A drone's power electronics sit in a tub inside a hull that may take in sea water. This part seals the tub's flat lid.

- The tub's rim and the lid are both 112 × 152 mm outside, with 4.5 mm corner radii.
- The rim is 2 mm wide at the ends and 5 mm wide along most of each long side, where its top is a solid rubber cable seal that lies flush. Under each screw it widens to a pad of 12 × 8 mm, centred on the screw, with the 8 mm along the tub's length.
- Four 2.9 mm screws sit at ±48 and ±71.5 mm from the centre. Round each, a boss 5.4 mm in diameter stands 2 mm above the rim; the lid comes down on these bosses.
- The lid is 2 mm aluminium, held only at its corners, so it can't press hard.
- Splashes of salt water, not lasting immersion; the lid comes off for service.
- 20 a year.

With only four corner screws and a thin lid, the seal has to be soft. I cut it from 3 mm closed-cell EPDM foam; the bosses stop the lid at 2 mm, so at the screws it is squeezed by a third, however hard they are driven.

The band is 4.5 mm wide. It covers the 2 mm end walls with room for misplacement, and nearly all of the 5 mm sides. At each screw it widens to a 6 mm radius. The holes are 5.7 mm, which clears the bosses and leaves about 3 mm of foam between each hole and the inside. But the pad ends 4 mm from the screw's centre, so at the narrowest only 1.15 mm of that foam is squeezed, too little to rely on against water that creeps down a screw. So I have the screw heads bedded in neutral-cure silicone each time the lid goes on, which stops the water at the top of the lid. The silicone peels off for service and must then be renewed; the neutral kind gives off no acid to corrode the electronics.

The outline is flat and has one thickness, so a laser cuts it from sheet in one piece, with no joint at the corners and no die to buy.

The part in CadQuery (millimetres):

```python
"""Case gasket."""

import cadquery as cq

SIDES = (1, -1)  # both ways from the centre, along x and y
SOCKET = 0.3  # play of a boss in its laser-cut hole, on the diameter
GASKET = 3
GASKET_STOP = 5.4
CASE = (112, 152, 66)


def grid(x_pitch, y_pitch, x=0.0, y=0.0):
    return [(x + i * x_pitch / 2, y + j * y_pitch / 2) for i in SIDES for j in SIDES]


CASE_SCREWS = grid(CASE[0] - 16, CASE[1] - 9)
size = CASE
screws = CASE_SCREWS

window = (
    cq.Workplane("XY")
    .rect(size[0] - 9, size[1] - 9)
    .extrude(GASKET)
    .cut(cq.Workplane("XY").pushPoints(screws).circle(6).extrude(GASKET))
)

gasket = (
    cq.Workplane("XY")
    .rect(size[0], size[1])
    .extrude(GASKET)
    .edges("|Z")
    .fillet(4.5)
    .faces(">Z")
    .workplane(origin=(0, 0, GASKET))
    .pushPoints(screws)
    .hole(GASKET_STOP + SOCKET)  # the tub backs little foam inside these, so the screw heads are bedded in silicone
    .cut(window)
)

result = gasket
```
